Protects the end of a quadcopter's arm in crashes and landings, on two of its four corners. Sizes are in mm from the motor's axis.
- The arm's end is a plate 4 thick. Its outline has corners at (2.5, 5), (17.3, 2.3), (17.3, -2.3), (4.4, -4.4), (2.3, -17.3), (-2.3, -17.3), (-4.4, -4.4), (-9.5, -3), (-9.5, 1), (-8.1, 3.8) and (-3.1, 7.4), rounded at 1.6 to 6. A strut 6 wide leaves between the last two, at 135 degrees.
- The motor sits on the plate's top face, which must stay bare.
- Three M2 motor screws come from below on a 9 circle, at 0, -90 and 180 degrees. Their heads are 1.3 high, and the craft stands on them.
- Landing: 80 N on one corner. Knocks come from the sides.
- 4,000 a year.

The arm's end gets hit from the side and from below, so the bumper is a cup that wraps its edge and underside and leaves the top open for the motor. TPU takes repeated knocks without cracking. At 4,000 a year I injection mould it.

The pocket follows the plate's outline with 0.05 mm of play at its floor, and opens upward at 0.7 degrees. The outside leans the same way by the same angle, so the wall stays at about 1.15 mm over the plate's full 4 mm. The sole is 1.5 mm thick.

The three motor screws pass through 2.2 mm holes in the sole and hold the bumper, so it needs no fixings of its own. The cup stops 9 mm from the motor's axis along the strut, where the plate leaves through an open mouth. There the mould has only the same 0.7 degrees to shut off on, a place that will wear first.

CAD program (FreeCAD, mm):

```python
"""Bumper B."""

import FreeCAD as App
import Part
from FreeCAD import Vector
import math

M2_CLEAR = 2.2
SOLE_T = 1.5
ARM_T = 4
STRUT_W = 6
PAD = [(2.5, -5, 6), (17.3, -2.3, 1.8), (17.3, 2.3, 1.8), (4.4, 4.4, 1.6), (2.3, 17.3, 1.8), (-2.3, 17.3, 1.8), (-4.4, 4.4, 1.6), (-9.5, 3, 1.8), (-9.5, -1, 1.8)]  # corners and radii
NECK_AT, NECK_R = (8.4, 7.4), 1.6  # where the pad meets the two edges of the strut
MOTOR_PCD = 9
BUMPER_WALL, BUMPER_MOUTH, BUMPER_PLAY = 1.25, 9, 0.05
DRAFT = 0.7


def polar(radius, angle):
    return Vector(radius * math.cos(math.radians(angle)), radius * math.sin(math.radians(angle)), 0)


def edge(along, side):
    """A point on one of the two edges of the strut."""
    return polar(along, 225) + polar(side * STRUT_W / 2, 135)


def rounded(corners, grow, z):
    """A counterclockwise polygon with rounded corners, grown outwards, as a wire at height z."""
    points = [Vector(x, y, z) for x, y, r in corners]
    count = len(points)
    bends = []
    for i, (x, y, r) in enumerate(corners):
        u = (points[i] - points[i - 1]).normalize()
        v = (points[(i + 1) % count] - points[i]).normalize()
        n1, n2 = Vector(u.y, -u.x, 0), Vector(v.y, -v.x, 0)
        corner = points[i] + (n1 + n2) * (grow / (1 + n1.dot(n2)))
        if r == 0:
            bends.append((corner, None, corner))
            continue
        r += grow if u.cross(v).z > 0 else -grow
        half = u.getAngle(v) / 2
        length = r * math.tan(half)
        middle = corner + (v - u).normalize() * (r / math.cos(half) - r)
        bends.append((corner - u * length, middle, corner + v * length))
    edges = []
    for i, (start, middle, end) in enumerate(bends):
        if middle is not None:
            edges.append(Part.Arc(start, middle, end).toShape())
        edges.append(Part.LineSegment(end, bends[(i + 1) % count][0]).toShape())
    return Part.Wire(edges)


MOTOR_SCREW_ANGLES = (0, 90, 180)


def pad_outline():
    """The motor pad with a stub of its strut, about the motor; x lies along the side horn."""
    stub = [(edge(NECK_AT[0], 1), NECK_R), (edge(2 * BUMPER_MOUTH, 1), 0), (edge(2 * BUMPER_MOUTH, -1), 0), (edge(NECK_AT[1], -1), NECK_R)]
    return PAD + [(p.x, p.y, r) for p, r in stub]


def bumper_outline():
    """The motor pad, ended so that the wall around it stops at the mouth of the bumper."""
    mouth = BUMPER_MOUTH - BUMPER_WALL
    last = Vector(PAD[-1][0], PAD[-1][1], 0)
    reach = last.dot(polar(1, 225))
    side = last + (edge(NECK_AT[0], 1) - last) * ((mouth - reach) / (NECK_AT[0] - reach))
    end = [(side, 0), (edge(mouth, -1), 0), (edge(NECK_AT[1], -1), NECK_R)]
    return PAD + [(p.x, p.y, r) for p, r in end]


def make_bumper_a():
    """Cups the motor pad of the rear left and the front right arm."""
    height = SOLE_T + ARM_T
    slope = math.tan(math.radians(DRAFT))
    outer = bumper_outline()
    bumper = Part.makeLoft([
        rounded(outer, BUMPER_WALL - height * slope, 0),
        rounded(outer, BUMPER_WALL, height),
    ], True, True)
    inner = pad_outline()
    pocket = Part.makeLoft([
        rounded(inner, BUMPER_PLAY, SOLE_T),
        rounded(inner, BUMPER_PLAY + ARM_T * slope, height),
    ], True, True)
    bumper = bumper.cut(pocket)
    for angle in MOTOR_SCREW_ANGLES:
        bumper = bumper.cut(Part.makeCylinder(M2_CLEAR / 2, height + 2, polar(MOTOR_PCD / 2, angle) - Vector(0, 0, 1)))
    return bumper


result = make_bumper_a().mirror(Vector(0, 0, 0), Vector(0, 1, 0))
Part.show(result)
```
